A position lamp closes the outer end of each drone arm, a tube of 35 mm outside and 32.6 mm bore whose mouth opens at 15° over 2 mm, and it must pull out by hand for repairs yet keep out spray and rinsing water. From the tube's end face outward, this base carries a 23 mm LED board, 1.6 mm thick, and a clear lens with a flat 42 mm flange held by two M2.5 screws 36 mm apart; a 2.5 mm lead comes up the tube. O-rings of 29 × 2 mm and 27 × 1.5 mm are in stock, and 1,800 bases are needed a year.

Two round seals and a round board make this a turned part, in anodised 6061-T6, with its face milled afterwards.

A 32.3 mm spigot reaches 10 mm into the tube. Its groove, 29.4 mm across at the bottom, brings the 2 mm O-ring to 33.4 mm, so the bore squeezes it by 0.4 mm all round. That one ring both seals the tube and holds the lamp by friction, and no screw has to be undone to pull it out.

The head is 42 mm across, like the lens, and 7 mm thick for the M2.5 threads. A recess of 23.5 mm and 2.5 mm depth takes the board below the lens's flange. Round it runs a groove 1.15 mm deep, which squeezes the 1.5 mm ring by 23% when the lens is screwed down. The spigot is hollowed to 26 mm to save mass, and an 8 mm hole passes the lead.

The model, in build123d:

```python
"""Lamp base."""

from collections import namedtuple
from build123d import *

TUBE_D = 35
TUBE_WALL = 1.2
LEAD = 0.5  # lead-in chamfers
PITCH = {2.5: 0.45, 3: 0.5, 4: 0.7, 5: 0.8, 6: 1.0}
LAMP_D, LAMP_BASE_T, LAMP_SPIGOT_L, LAMP_HOLLOW_D, LAMP_WIRE_D = 42, 7, 10, 26, 8
GRIP_RING_Z = -5
GRIP_GROOVE_D = 29.4
GRIP_GROOVE_W = 2.5
LAMP_BOARD_D = 23
LAMP_RECESS = 2.5
ORING_ID, ORING_CORD, ORING_GROOVE_W, ORING_GROOVE = 27, 1.5, 2, 1.15
LENS_SCREW_R = 18
Bore = namedtuple("Bore", "at along d depth tap tap_depth ream sink", defaults=(0, 0, False, 0))
Z = Vector(0, 0, 1)


def rod(d, start, end, mode=Mode.ADD):
    start, end = Vector(start), Vector(end)
    add(Solid.make_cylinder(d / 2, (end - start).length, Plane(start, z_dir=end - start)), mode=mode)


def turned(profile, axis=Axis.Z, mode=Mode.ADD):
    """Revolves a profile of (radius, place along the axis)."""
    plane = Plane(axis.position, z_dir=axis.direction)
    section = Face(Wire.make_polygon([plane.from_local_coords((r, 0, z)) for r, z in profile]))
    revolve(section, axis, mode=mode)


def tapped(at, along, size, length, through=False):
    return Bore(at, along, size - PITCH[size], length + (0 if through else 3 * PITCH[size]), size, length)


def drill(*bores):
    for bore in bores:
        at, along = Vector(bore.at), Vector(bore.along)
        rod(bore.d, at - along, at + along * bore.depth, Mode.SUBTRACT)
        if bore.tap:
            rod(bore.tap, at - along, at + along * bore.tap_depth, Mode.SUBTRACT)
        if bore.sink:
            turned([(0, -1), (bore.sink / 2 + 1, -1), (0, bore.sink / 2)], Axis(at, along), Mode.SUBTRACT)


LAMP_SPIGOT_R = TUBE_D / 2 - TUBE_WALL - 0.15
LAMP_OUTSIDE = [(LAMP_SPIGOT_R - LEAD, -LAMP_SPIGOT_L), (LAMP_SPIGOT_R, LEAD - LAMP_SPIGOT_L), (LAMP_SPIGOT_R, 0), (LAMP_D / 2 - 1, 0), (LAMP_D / 2, 1), (LAMP_D / 2, LAMP_BASE_T)]
LAMP_INSIDE = [(LAMP_HOLLOW_D / 2, -LAMP_SPIGOT_L), (LAMP_HOLLOW_D / 2, 1.5), (LAMP_WIRE_D / 2, 2.5), (LAMP_WIRE_D / 2, LAMP_BASE_T)]
LENS_SCREWS = [(0, -LENS_SCREW_R), (0, LENS_SCREW_R)]
LAMP_HOLES = [tapped((x, y, LAMP_BASE_T), -Z, 2.5, LAMP_BASE_T, through=True) for x, y in LENS_SCREWS]
ORING_R = (ORING_ID + ORING_CORD) / 2

with BuildPart() as base:
    turned([*LAMP_OUTSIDE, *LAMP_INSIDE[::-1]])
    with BuildSketch(Plane.XY.offset(GRIP_RING_Z)):
        Circle(TUBE_D / 2)
        Circle(GRIP_GROOVE_D / 2, mode=Mode.SUBTRACT)
    extrude(amount=GRIP_GROOVE_W / 2, both=True, mode=Mode.SUBTRACT)
    rod(LAMP_BOARD_D + 0.5, (0, 0, LAMP_BASE_T - LAMP_RECESS), (0, 0, LAMP_BASE_T), Mode.SUBTRACT)
    with BuildSketch(Plane.XY.offset(LAMP_BASE_T)):
        Circle(ORING_R + ORING_GROOVE_W / 2)
        Circle(ORING_R - ORING_GROOVE_W / 2, mode=Mode.SUBTRACT)
    extrude(amount=-ORING_GROOVE, mode=Mode.SUBTRACT)
    drill(*LAMP_HOLES)

result = base.part
```
